The tool plate of a take-out robot swings through 90° and back in every cycle. Design the pin it swings on.

Two fixed aluminium cheeks carry the pin. Their inner faces are 36 mm apart, each is 6 mm thick, and each has a reamed 8 mm hole. Between them sits the swinging block, with a bronze bush at each side. The bushes have an 8.02 mm bore and are 10 mm long with their flanges.

The air cylinder and a 3 kg load together press on the pin with about 0.45 kN. Oil mist is present. A fitter must be able to withdraw the pin sideways with simple hand tools when the bushes wear. Each robot has one, so 200 are needed yearly.

Withdrawal from one side suggests a headed pin with a clip at the other end. The head is 12 mm in diameter and 2 mm thick. From under it to the groove is 48.8 mm, with a tolerance of +0.1/0 mm. That is 0.8 mm more than the 48 mm over both cheeks. The cheeks and their gap are held to general tolerances (ISO 2768-m), so 36 ± 0.3 mm and twice 6 ± 0.1 mm can come to 48.5 mm, and paint on the two outer faces can add 0.2 mm. With a groove at 48.1 mm, such cheeks would cover 0.6 mm of it, and the clip couldn't go in. Over the thinnest cheeks, 47.5 mm, the pin can float endways by 1.5 mm. That does no harm, as its shank still bears in both cheeks.

The shank is 7.97 mm in diameter. It slides through the reamed holes by hand and runs freely in the bushes. The load is light: 450/(2 × 8 × 10) = 2.8 MPa on the bushes, and about 4.5 MPa shear at each cheek.

The groove is 6 mm in diameter and 0.8 mm wide, for a standard 6 mm retaining clip. Beyond it, a short land backs the clip and a chamfer leads the pin in.

C45 is hard enough against bronze at this pressure. The pin is turned, grooved and blackened against rust.

The model, in CadQuery:

```python
"""Wrist pin."""

import cadquery as cq

WRIST_GAP = 36
WRIST_CHEEK_T = 6
WRIST_PIN = 8

WRIST_PIN_GRIP = WRIST_GAP + 2 * WRIST_CHEEK_T + 0.8  # held to +0.1/0; clears the cheeks at their thickest, with paint
WRIST_PIN_R = WRIST_PIN / 2 - 0.015
WRIST_PIN_PROFILE = [(0, -2), (5.5, -2), (6, -1.5), (6, 0), (WRIST_PIN_R, 0), (WRIST_PIN_R, WRIST_PIN_GRIP), (3, WRIST_PIN_GRIP), (3, WRIST_PIN_GRIP + 0.8), (WRIST_PIN_R, WRIST_PIN_GRIP + 0.8),
                     (WRIST_PIN_R, WRIST_PIN_GRIP + 2), (3.5, WRIST_PIN_GRIP + 2.5), (0, WRIST_PIN_GRIP + 2.5)]  # groove for a DIN 6799 clip

result = cq.Workplane("XZ").polyline(WRIST_PIN_PROFILE).close().revolve(360, (0, 0), (0, 1))
```
